- Connects four 18650 cells at one end of a battery, two in series by two in parallel, and brings the middle voltage to a protection board.
- Datum: the plane of the four terminals, on the pack's centreline at the height of the cell axes.
- Terminals: at 9.35 and 28.05 mm to either side. Two neighbours are plus buttons of 6.6 mm diameter; the other two are flat minus ends.
- Protection board: top face 10.3 mm above the axes, edge 4.5 mm inward from the terminal plane. Its contact area is on the centreline.
- Current from one pair to the other: 3.6 A continuous, 5.5 A briefly. The board connection carries only measuring and balancing current.
- At most 0.5 mm may stand outside the terminal plane.
- 200 a year; dry, up to 40 °C around the pack.

All the current crosses between the two middle cells, so that section sets the strip. I use DC01 steel, 0.3 mm thick and 8 mm wide, bought nickel plated so that it solders well. Over the 18.7 mm between those cells it has about 1.1 milliohm and drops 4 mV at 3.6 A, so copper is not needed.

The strip is laser cut, 65.1 mm long, and spot welded to the cells. A slit of 4 x 0.8 mm at each terminal parts the two weld spots. Without it, much of the welding current would cross the strip instead of passing through the terminal.

A 5 mm wide tab rises from the middle and bends over the board with a 0.5 mm inside radius. It ends 8.7 mm inward from the terminals, which gives 4.2 mm of overlap for solder. One flat blank and one bend make the whole part.

The model, in FreeCAD:

```python
"""Series link. z = 0 is its outer face, 0.3 mm outside the plane of the terminals; y points up and z into the pack."""

import math

import FreeCAD as App
import Part
from FreeCAD import Vector

CELL_D = 18.4
CELL_PITCH = 18.7  # takes the thickest cells, of 18.6
LINK_T, LINK_W, LINK_END, LINK_CORNER, LINK_SLIT = 0.3, 8, 4.5, 1.5, (4, 0.8)  # welded cell links
TAB_W, TAB_REACH, TAB_BEND = 5, 9, 0.5  # their tabs onto the protection board
PAPER_T = 0.3
GUARD_T = 0.8
GUARD_RISE = CELL_D / 2 + PAPER_T
LINKS = {"series": (4, 0), "minus": (2, -CELL_PITCH / 2), "plus": (2, CELL_PITCH / 2)}  # cells joined, and where the tab stands
TAB_RISE = GUARD_RISE + GUARD_T  # from the cells' axes to the underside of a tab


def slit(x):
    length, width = LINK_SLIT
    r = width / 2
    half = length / 2 - r
    a, b = Vector(x - half, -r, 0), Vector(x + half, -r, 0)
    c, d = Vector(x + half, r, 0), Vector(x - half, r, 0)
    outline = Part.Wire([
        Part.LineSegment(a, b).toShape(),
        Part.Arc(b, Vector(x + length / 2, 0, 0), c).toShape(),
        Part.LineSegment(c, d).toShape(),
        Part.Arc(d, Vector(x - length / 2, 0, 0), a).toShape(),
    ])
    return Part.Face(outline).extrude(Vector(0, 0, LINK_T))


def tab(tab_x):
    """The tab in side view, from the cells' axes over the bend to its end, extruded across its width."""
    bend_y, outer = TAB_RISE - TAB_BEND, TAB_BEND + LINK_T

    def point(y, z):
        return Vector(tab_x - TAB_W / 2, y, z)

    def bend(r):
        return point(bend_y + r * math.sqrt(0.5), outer - r * math.sqrt(0.5))

    outside = Part.Arc(point(bend_y, 0), bend(outer), point(bend_y + outer, outer)).toShape()
    inside = Part.Arc(point(TAB_RISE, outer), bend(TAB_BEND), point(bend_y, LINK_T)).toShape()
    end = Part.makePolygon([
        point(bend_y + outer, outer),
        point(bend_y + outer, TAB_REACH),
        point(TAB_RISE, TAB_REACH),
        point(TAB_RISE, outer),
    ])
    root = Part.makePolygon([
        point(bend_y, LINK_T),
        point(0, LINK_T),
        point(0, 0),
        point(bend_y, 0),
    ])
    profile = Part.Wire([outside] + end.Edges + [inside] + root.Edges)
    return Part.Face(profile).extrude(Vector(TAB_W, 0, 0))


def link(cells, tab_x):
    """A strip across the cells' ends, with a tab that is bent over onto the protection board."""
    length = (cells - 1) * CELL_PITCH + 2 * LINK_END
    strip = Part.makeBox(length, LINK_W, LINK_T, Vector(-length / 2, -LINK_W / 2, 0))
    corners = [e for e in strip.Edges if e.BoundBox.ZLength > LINK_T / 2]
    strip = strip.makeFillet(LINK_CORNER, corners)
    strip = strip.fuse(tab(tab_x)).removeSplitter()
    for i in range(cells):  # each slit parts the two weld spots
        strip = strip.cut(slit((i - (cells - 1) / 2) * CELL_PITCH))
    return strip


result = link(*LINKS["series"])
Part.show(result)
```
